Two jaws of a robot gripper press on opposite ends of a carton, one moved by an air cylinder, the other fixed. Both may be the same part. Heights count down from the tool face, widths from the gripper's middle. The carton's end runs from 70 to 274 mm down; it reaches 87 mm to one side and 123 to the other, and the jaw must not stand past it. Supports with M8 threads at 42 and 66 mm on both sides, 30 mm down, stand on the jaw's carton side, above the carton. They reach from 18 to 37.5 mm down at the moving jaw, and from 16 to 56 mm at the fixed one. The cylinder's rod, also M8, meets the moving jaw from the same side, in the middle at the same height, and pulls it shut. The grip is 570 N, at most 680. A rubber pad is glued to the carton side. 1,200 are needed a year.

Each jaw is a flat cantilever, held at its top and loaded by the carton below. A laser-cut plate of 6061-T6, 10 mm thick, keeps the jaw's own mass near 1.2 kg. After drilling it is tumbled and anodised.

From 66 mm down the plate is 172 mm wide, 86 to each side, so it stays inside the carton's nearer edge. It ends level with the carton's bottom. The top part is 156 mm wide.

At 680 N the pressure centres 142 mm below the screws. The plate bends away from its supports, so the 97 N m peak at the screw line, where the holes and countersinks leave 1,540 of the 156 × 10 mm section's 2,600 mm³. That makes 63 MPa, about a quarter of the alloy's yield strength. The lower edge springs open by up to 1.6 mm, so the grip is firmest near the top; the rubber and the carton can follow that.

Four countersunk holes take the supports' screws, and a plain one in the middle takes the rod's. The fixed jaw leaves that one empty, so one part serves both ends.

CAD program (OpenSCAD, mm):

```openscad
// Jaw. Y = 0 is the tool face and Y points up, so heights below it are negative. Z = 0 is the carton side; the screws enter from Z = 10.

$fn = 96;
eps = 0.01;

CLEARANCE = 9;  // M8
COUNTERSINK = 2.24 * 8;

BEAM_TOP = -56;
CARTON = [345, 210, 204];
CARTON_TOP = -70;
JAW = 10;
JAW_WIDTH = 172;
CYLINDER = [60, 52, 52];
JAW_LINE = BEAM_TOP + CYLINDER[2] / 2;
CARRIAGE = [77.5, 44, 30];
RAILS = [-54, 54];
SADDLE = 8;
SADDLE_SCREWS = [-12, 12];
SADDLE_TOP = BEAM_TOP + CARRIAGE[2] + SADDLE;

// An outline from its half widths, heights and fillets.
function mirrored(half) = [
    each half,
    for (i = [len(half) - 1 : -1 : 0]) [-half[i].x, half[i].y, half[i][2]]
];

JAW_OUTLINE = mirrored([
    [JAW_WIDTH / 2, CARTON_TOP - CARTON[2], 4],
    [JAW_WIDTH / 2, CARTON_TOP + 4, 4],
    [78, CARTON_TOP + 4, 3],
    [78, SADDLE_TOP, 6]
]);

function xy(p) = [p.x, p.y];
function way(a, b) = (xy(b) - xy(a)) / norm(xy(b) - xy(a));

// The arc that rounds a square corner p = [x, y, fillet] between its neighbours a and b.
function fillet(a, p, b) =
    let (u = way(p, a), v = way(p, b), steps = $fn / 4)
    [for (i = [0 : steps])
        let (t = 90 * i / steps)
        xy(p) + p[2] * (u * (1 - sin(t)) + v * (1 - cos(t)))];

// The area inside an outline of square corners.
module outline(points) {
    n = len(points);
    polygon([
        for (k = [0 : n - 1])
            each fillet(points[(k + n - 1) % n], points[k], points[(k + 1) % n])
    ]);
}

// A clearance hole through the jaw, from Z = JAW down.
module clear(countersunk = false) {
    translate([0, 0, -eps])
        cylinder(d = CLEARANCE, h = JAW + 2 * eps);
    if (countersunk) {
        sink = (COUNTERSINK - CLEARANCE) / 2;
        translate([0, 0, JAW - sink])
            cylinder(r1 = CLEARANCE / 2, r2 = COUNTERSINK / 2 + eps, h = sink + eps);
    }
}

difference() {
    linear_extrude(JAW)
        outline(JAW_OUTLINE);

    // Jaw screws
    for (rail = RAILS, x = SADDLE_SCREWS)
        translate([rail + x, JAW_LINE, 0])
            clear(countersunk = true);

    // Piston screw
    translate([0, JAW_LINE, 0])
        clear();
}
```
